Three of these close round fruit and bulbs, 60 to 100 mm across, and must adapt to their shape. Datum: middle of the root's top face, x outward, z up; y is across.
- It swings about an axis at x -19.7, z 8.8, from 17.5° outward to 26.6° inward. That axis is 33 mm from the gripper's centre. Empty tips should meet just before the inner end.
- Contact: 7 N about 59 mm below the root, where the face should yield by about 8 mm.
- Holder, 21 mm wide: slot 10.9 × 6 mm with round edges, centred at x -6.45, top at z 6.1, open below by 6.9 mm. On the right is a recess 15.6 mm wide and 2 mm deep, centred at x -8.7. On the left a 1.3 mm leaf closes the slot, with an 11 × 4.5 mm window from z 2. A ledge hangs to z 5.1 from y -8.2 to -6.2.
- It must lock without tools and come off with a blade.
- Reach: at most 120 mm below the root.
- No grease. 300 a year.

A face that yields 8 mm under 7 N, yet turns toward the work, suggests two thin bands joined at the tip and kept apart by hinged ribs. Pressing one band skews the cells and curls the tip.

Sintering in PA12 makes bands, four ribs and eight hinges in one print. It lies on its back, so the bands bend along the layers. The bands are 1.1 mm thick; at 1.5 mm they would be 2.5 times as stiff. The finger is 104.4 mm long and tapers from 24.8 to 15.4 mm wide, so three tips can close together.

Rib pins of 1.3 mm sit in 2.3 mm holes, a powder gap of 0.5 mm. One 0.6 mm tack per rib holds it during printing and is cut afterwards.

The key slides in until its 15 mm head seats. A slit frees its top as a tongue, 2.2 mm thick and 19 mm long. Passing the ledge bends it 0.8 mm at the barb's crest, 17 mm from the head: 1.5 × 2.2 × 0.8 / 17² = 0.9% strain. Its square-backed barb then locks.

The part in CadQuery (millimetres):

```python
"""Finger. One print with its four ribs and eight hinges. From the middle of its root; the tip points down and the gripping band faces -x."""

import math
import cadquery as cq

SIDE_PLAY = 0.3  # here the chamfer on the key's front end
POWDER_GAP = 0.5  # round what is sintered in place to move
HOLDER_W = 21
LEAF, SLIT = 1.3, 1
LEDGE_L = 2
ROOT_L, ROOT_H, ROOT_STEP, ROOT_CROWN = 35, 4, 0.3, 1
FINGER_L, BAND, BAND_BLEND, BAND_STEPS = 104.4, 1.1, 0.8, 12
ROOT_W, MID_W, TIP_W, TIP_CORNER = 24.8, 21.6, 15.4, 2
BACK_BAND = ((ROOT_L / 2, ROOT_H), (15.8, 22), (14.1, 41), (11.8, 59.5), (8.7, 78), (2.9, 99))
GRIP_BAND = ((-17, ROOT_H), (-12.9, 22), (-8.2, 40.5), (-4.4, 59), (-1.6, 77.5), (-0.2, 99))
TIP_X, TIP_T = 0.7, 1.4
RIB_W, RIB_T = 11.5, 2
RIB_PIN_D, KNUCKLE_WALL, KNUCKLE_FOOT = 1.3, 0.8, 4.2
TACK_D = 0.6  # one tack ties each rib to a knuckle in the build, and is cut when the hinges are worked free
KEY_END, KEY_W, KEY_HEAD_W, KEY_H, KEY_TOP, KEY_LIP = -1.2, 10.5, 15, 5.6, 5.9, 2
KEY_HEAD_T = 2
CATCH_T, CATCH_GAP, CATCH_PLAY = 2.2, 1.2, 0.3
CATCH_H, CATCH_IN = 1, 30  # the barb, and the angle of its ramp


def band_point(band, station, depth):
    """The point so deep under a band's outer face, as (x, z)."""
    before, after = band[max(station - 1, 0)], band[min(station + 1, len(band) - 1)]
    inward = math.copysign(depth, band[0][0]) / math.dist(before, after)
    return (
        band[station][0] + (before[1] - after[1]) * inward,
        -band[station][1] + (before[0] - after[0]) * inward,
    )


KEY_X = KEY_END - KEY_W / 2
SLIT_Y = LEAF + SLIT - HOLDER_W / 2
KNUCKLE_HOLE = RIB_PIN_D + 2 * POWDER_GAP
KNUCKLE_D = KNUCKLE_HOLE + 2 * KNUCKLE_WALL
RIB_HINGES = [[band_point(band, k, BAND + POWDER_GAP + RIB_T / 2) for band in (GRIP_BAND, BACK_BAND)] for k in (1, 2, 3, 4)]


def key(width, length):
    """The finger's key or its head, from the right end of the root."""
    plane = cq.Workplane("XZ", origin=(KEY_END - width / 2, HOLDER_W / 2, 0))
    foot = plane.center(0, KEY_H / 4).rect(width - 2 * KEY_LIP, KEY_H / 2).extrude(length)
    return plane.center(0, KEY_TOP - KEY_H / 2).slot2D(width, KEY_H).extrude(length).union(foot)


def upright(start, end, y):
    """A workplane at y that faces -y, with its x axis from one (x, z) point toward another."""
    return cq.Workplane(cq.Plane((start[0], y, start[1]), (end[0] - start[0], 0, end[1] - start[1]), (0, -1, 0)))


def rib(grip, back):
    """A plate between two hinges, with a pin on either side of each end and a tack to one knuckle."""
    span = math.dist(grip, back)
    plate = upright(grip, back, RIB_W / 2).center(span / 2, 0).slot2D(span + RIB_T, RIB_T).extrude(RIB_W)
    pins = upright(grip, back, ROOT_W / 2).pushPoints([(0, 0), (span, 0)]).circle(RIB_PIN_D / 2).extrude(ROOT_W)
    tack = (
        upright(grip, back, RIB_W / 2 + 2 * POWDER_GAP)
        .center(span - (KNUCKLE_HOLE + KNUCKLE_WALL) / 2, 0)
        .circle(TACK_D / 2)
        .extrude(4 * POWDER_GAP)
    )
    return plate.union(pins).union(tack)


def band_lining(band, outside):
    """Points of a band's inner face, which keeps BAND under the outer one from the root to the crotch."""
    depth = math.copysign(BAND, band[0][0])
    curve = cq.Edge.makeSpline([cq.Vector(x, z, 0) for x, z in outside])

    # The crotch's share of the curve's length
    crotch, beyond = 0.0, 1.0
    for _ in range(40):
        middle = (crotch + beyond) / 2
        if curve.positionAt(middle).y > -band[-1][1]:
            crotch = middle
        else:
            beyond = middle

    points = [(band[0][0] - depth, -ROOT_H)]
    for k in range(1, BAND_STEPS + 1):
        place, along = curve.positionAt(crotch * k / BAND_STEPS), curve.tangentAt(crotch * k / BAND_STEPS)
        points.append((place.x + along.y * depth, place.y - along.x * depth))
    return points


# Root and two bands
stations = range(len(BACK_BAND))
tips = [(TIP_X + side * TIP_T / 2, -FINGER_L) for side in (-1, 1)]
grip, back = [[*[band_point(band, k, 0) for k in stations], tip] for band, tip in zip((GRIP_BAND, BACK_BAND), tips)]
finger = (
    cq.Workplane("XZ", origin=(0, ROOT_W, 0))
    .moveTo(-ROOT_L / 2, 0)
    .lineTo(*grip[0])
    .spline(grip)
    .lineTo(*tips[1])
    .spline(back[::-1])
    .lineTo(ROOT_L / 2, 0)
    .close()
    .extrude(2 * ROOT_W)
)
grip_lining, back_lining = band_lining(GRIP_BAND, grip), band_lining(BACK_BAND, back)
hollow = (
    cq.Workplane("XZ", origin=(0, ROOT_W, 0))
    .spline(grip_lining)
    .tangentArcPoint(back_lining[-1], relative=False)
    .spline(back_lining[::-1])
    .close()
    .extrude(2 * ROOT_W)
    .edges("|Y")
    .edges(">Z")
    .fillet(BAND_BLEND)
)
finger = finger.cut(hollow)

# Knuckles, a pair for each end of each rib
inside = RIB_W / 2 + POWDER_GAP
for k, pair in enumerate(RIB_HINGES, 1):
    for band, pin in zip((GRIP_BAND, BACK_BAND), pair):
        foot = band_point(band, k, BAND / 2)
        reach = math.dist(pin, foot)
        for y in (ROOT_W, -inside):
            knuckle = (
                upright(pin, foot, y)
                .moveTo(0, KNUCKLE_D / 2)
                .threePointArc((-KNUCKLE_D / 2, 0), (0, -KNUCKLE_D / 2))
                .lineTo(reach, -KNUCKLE_FOOT / 2)
                .lineTo(reach, KNUCKLE_FOOT / 2)
                .close()
                .extrude(ROOT_W - inside)
            )
            finger = finger.union(knuckle)

# The hinges' holes, and the ribs in them
holes = (
    cq.Workplane("XZ", origin=(0, ROOT_W, 0))
    .pushPoints([pin for pair in RIB_HINGES for pin in pair])
    .circle(KNUCKLE_HOLE / 2)
    .extrude(2 * ROOT_W)
)
finger = finger.cut(holes)
for pair in RIB_HINGES:
    finger = finger.union(rib(*pair))

# The root's crowned back
crown = (
    cq.Workplane("XY")
    .moveTo(0, ROOT_W / 2)
    .lineTo(ROOT_L / 2 + ROOT_STEP, ROOT_W / 2)
    .threePointArc((ROOT_L / 2 + ROOT_STEP + ROOT_CROWN, 0), (ROOT_L / 2 + ROOT_STEP, -ROOT_W / 2))
    .lineTo(0, -ROOT_W / 2)
    .close()
    .extrude(-ROOT_H)
)
finger = finger.union(crown)

# The taper toward the tip
front = (
    cq.Workplane("YZ", origin=(-ROOT_L, 0, 0))
    .moveTo(-ROOT_W / 2, 0)
    .threePointArc((-MID_W / 2, -FINGER_L / 2), (-TIP_W / 2, -FINGER_L))
    .lineTo(TIP_W / 2, -FINGER_L)
    .threePointArc((MID_W / 2, -FINGER_L / 2), (ROOT_W / 2, 0))
    .close()
    .extrude(2 * ROOT_L)
    .edges("|X")
    .edges("<Z")
    .fillet(TIP_CORNER)
)
finger = finger.intersect(front)

# The key, with a head at its right end
finger = finger.union(key(KEY_W, HOLDER_W)).union(key(KEY_HEAD_W, KEY_HEAD_T))

# A slit frees the key's top as a springy tongue; its end is a barb with a ramp in front and a square back
nose, under = -HOLDER_W / 2, KEY_TOP - CATCH_T
side = cq.Workplane("YZ", origin=(KEY_X - KEY_W, 0, 0))
slit = side.moveTo(nose, under - CATCH_GAP).rect(HOLDER_W - KEY_HEAD_T, CATCH_GAP, centered=False).extrude(2 * KEY_W)
relief = side.moveTo(nose, 0).rect(LEAF + CATCH_PLAY, under, centered=False).extrude(2 * KEY_W)
notch = side.moveTo(SLIT_Y + LEDGE_L / 2, KEY_TOP).rect(LEDGE_L + 2 * CATCH_PLAY, 2 * CATCH_H).extrude(2 * KEY_W)
ramp = (
    side.moveTo(nose, KEY_TOP - CATCH_H)
    .lineTo(nose + CATCH_H / math.tan(math.radians(CATCH_IN)), KEY_TOP)
    .lineTo(nose, KEY_TOP)
    .close()
    .extrude(2 * KEY_W)
)
finger = finger.cut(slit).cut(relief).cut(notch).cut(ramp)
finger = (
    finger.faces("|Y")
    .faces(cq.selectors.NearestToPointSelector((KEY_X, nose + LEAF + CATCH_PLAY, KEY_H / 4)))
    .edges("%CIRCLE")
    .chamfer(SIDE_PLAY)
)

result = finger
```
